- This floor divides the battery and wheel space of a sweeper from the electronics bay above.
- Datum: x from the machine's front face, y from its centreline.
- It closes the plan between the skins' inner faces: x 2 to 1583, y ±398.
- It lies on two rails, 40 mm wide, at y ±130. Eight posts stand on it directly over the rails and bring the upper frame's weight down; six more stand near its edges.
- Battery terminals lie about 30 mm below it at x 491.5, 751.5, 828.5 and 1088.5, y ±335. A socket wrench must reach them from above; 28 mm plugs are in stock.
- Cable bundles pass in 80 mm grommets at (745, ±250).
- M16 glands sit at (305, 29), (1342, 183) and (1250, -75), and an M32 gland at (1350, 219).
- Tyres throw water and grit from below.
- Ten a year.

Most of this part is a splash barrier, because the eight posts over the rails bring most of the frame's weight straight into them. Thin sheet is therefore enough: 1.5 mm S235, welded in and painted with the frame. The sheet covers 1.26 m², so every further millimetre would add about 10 kg.

It stays flat, 1581 × 796 mm, and a laser cuts outline and holes in one run. The positions of the holes follow the things below and beside them. Eight 28 mm holes stand over the battery terminals, wide enough for a socket, and take the stock plugs. Two 80 mm holes take the grommets. The gland holes are 0.3 mm over their threads, 16.3 and 32.3 mm, so the glands' shoulders seal on the sheet around them.

CAD program (CadQuery, mm):

```python
"""Shelf."""

import cadquery as cq

SIDES = (-1, 1)
LENGTH, HALF, SKIN = 1585, 400, 2
SHELF_T = 1.5
FRAME_HALF = HALF - SKIN
DRAIN_DUCT = (1250, -75)
DUCT_X, DUCT_Y, DUCT_D = 745, 250, 80
STEER_DUCT, ENCODER_DUCT, TRACTION_DUCT, LEAD_GLAND, TRACTION_GLAND = (305, 29), (1342, 183), (1350, 219), (16, 20, 8), (32, 36, 18)  # glands: thread, flats, lead
DUCTS = [(DUCT_X, s * DUCT_Y) for s in SIDES]
BATTERY = (330, 172, 215)
BATTERY_X = 790
BATTERY_Y = 275
BATTERY_GAP = 7
BATTERY_STEP = (BATTERY[0] + BATTERY_GAP) / 2
POLE_X = 130
POLE_Y = 60
POLE_HOLES, POLE_HOLE_D = [(BATTERY_X + k * BATTERY_STEP + x, y) for k in SIDES for x in (-POLE_X, POLE_X) for y in (-BATTERY_Y - POLE_Y, BATTERY_Y + POLE_Y)], 28


result = (
    cq.Workplane("XY")
    .moveTo(LENGTH / 2, 0)
    .rect(LENGTH - 2 * SKIN, 2 * FRAME_HALF)
    .extrude(SHELF_T)
    .edges("|Z")
    .fillet(2)
)
for points, d in (
    (DUCTS, DUCT_D),
    ([STEER_DUCT, ENCODER_DUCT, DRAIN_DUCT], LEAD_GLAND[0] + 0.3),
    ([TRACTION_DUCT], TRACTION_GLAND[0] + 0.3),
    (POLE_HOLES, POLE_HOLE_D),  # a socket wrench reaches each battery pole through these
):
    result = result.cut(cq.Workplane("XY").pushPoints(points).circle(d / 2).extrude(SHELF_T))
```
